A press brake's valve block, 190 x 140 mm and about 35 kg with its valves, needs a flat, oil-tight seat on the tank's top, which is 8 mm steel plate and part of a welded frame. From the middle of the block's underside, x to the right and y to the rear, 11 mm return ports at (-49.5, 23.8), (-49.5, -23.8) and (41.2, 0) meet 16 mm holes in the tank's top at up to 3 bar, each sealed by an O-ring of 12 mm bore and 2 mm cord, and M8 screws stand 15 mm out of the block at (85, 58), (85, -58), (-85, -58) and (-85, 25). There is room from x = -326 to 150 and from y = -90, the top's front edge, to 220; build 200 a year.

Welding leaves an 8 mm tank top uneven, and O-rings need a true face. So I weld on a separate plate of S235, laser cut with 5 mm to spare, and face it to 20 mm on the finished frame.

The thickness also serves the screws. They reach 15 mm into M8 threads that run through the pad. The tank's top lies under these but doesn't seal them: return oil at up to 3 bar can creep between the two plates, and it would climb dry threads and leak out under the block. So I weld the pad all round without a break, and the four screws go into degreased threads with oil-resistant thread sealant. Blind threads don't fit: 15 mm of screw, 2.5 mm for the tap's lead and 2 mm for the drill's point would leave a floor of only 0.5 mm. Threads in the top itself would be 8 mm long and open into the oil.

Three 11 mm holes continue the return ports. Round each, a recess of 16.2 mm diameter and 1.5 mm depth holds the O-ring and squeezes its 2 mm cord by a quarter. Holes and recesses are cut after facing, so they match the block.

The pad measures 360 x 245 mm, from x = -250 to 110 and y = -75 to 170. Its front edge leaves 15 mm of the tank's top for the weld.

CAD program (FreeCAD, mm):

```python
"""Manifold pad. Origin on the tank's top, 20 mm below the middle of the block's underside."""

import FreeCAD as App
import Part
from FreeCAD import Vector

EDGE_BREAK = 0.4
O_CORD = 2
O_RECESS = 1.5
PORT_RING = 12
MANIFOLD_PAD_X, MANIFOLD_PAD_Y, MANIFOLD_PAD_T = (-250, 110), (-75, 170), 20
MANIFOLD_BOLTS = [(85, 58), (85, -58), (-85, -58), (-85, 25)]
NG10_F1, NG6_F1 = (-17, 27), (36.1, -21.5)
NG10 = {port: (NG10_F1[0] - v, NG10_F1[1] - u) for port, u, v in (("P", 27, 6.3), ("A", 16.7, 21.4), ("B", 37.3, 21.4), ("T", 3.2, 32.5), ("T1", 50.8, 32.5))}
NG6 = {port: (NG6_F1[0] + v, NG6_F1[1] + u) for port, u, v in (("P", 21.5, 25.9), ("A", 12.7, 15.5), ("B", 30.2, 15.5), ("T", 21.5, 5.1))}
NG10_PORT = 11
RETURNS = [NG10["T"], NG10["T1"], NG6["T"]]
Z = Vector(0, 0, 1)


def at_z(z, spots):
    return [Vector(x, y, z) for x, y in spots]


def drill(shape, points, way, d, depth):
    return shape.cut([Part.makeCylinder(d / 2, depth, p, way) for p in points])


def recesses(shape, points, way, bore):
    """For O-rings on a face."""
    return drill(shape, points, way, bore + 2 * O_CORD + 0.2, O_RECESS)


part = Part.makeBox(
    MANIFOLD_PAD_X[1] - MANIFOLD_PAD_X[0],
    MANIFOLD_PAD_Y[1] - MANIFOLD_PAD_Y[0],
    MANIFOLD_PAD_T,
    Vector(MANIFOLD_PAD_X[0], MANIFOLD_PAD_Y[0], 0),
)
# Upright corners, then the rim of the top face
part = part.makeFillet(10, [e for e in part.Edges if abs(e.CenterOfMass.z - MANIFOLD_PAD_T / 2) < 0.01])
part = part.makeChamfer(EDGE_BREAK, [e for e in part.Edges if e.CenterOfMass.z > MANIFOLD_PAD_T - 0.01])
part = drill(part, at_z(0, MANIFOLD_BOLTS), Z, 8, MANIFOLD_PAD_T)  # M8 right through; thread sealant on the screws keeps the oil in
part = drill(part, at_z(0, RETURNS), Z, NG10_PORT, MANIFOLD_PAD_T)
part = recesses(part, at_z(MANIFOLD_PAD_T, RETURNS), -Z, PORT_RING)

result = part
Part.show(result)
```
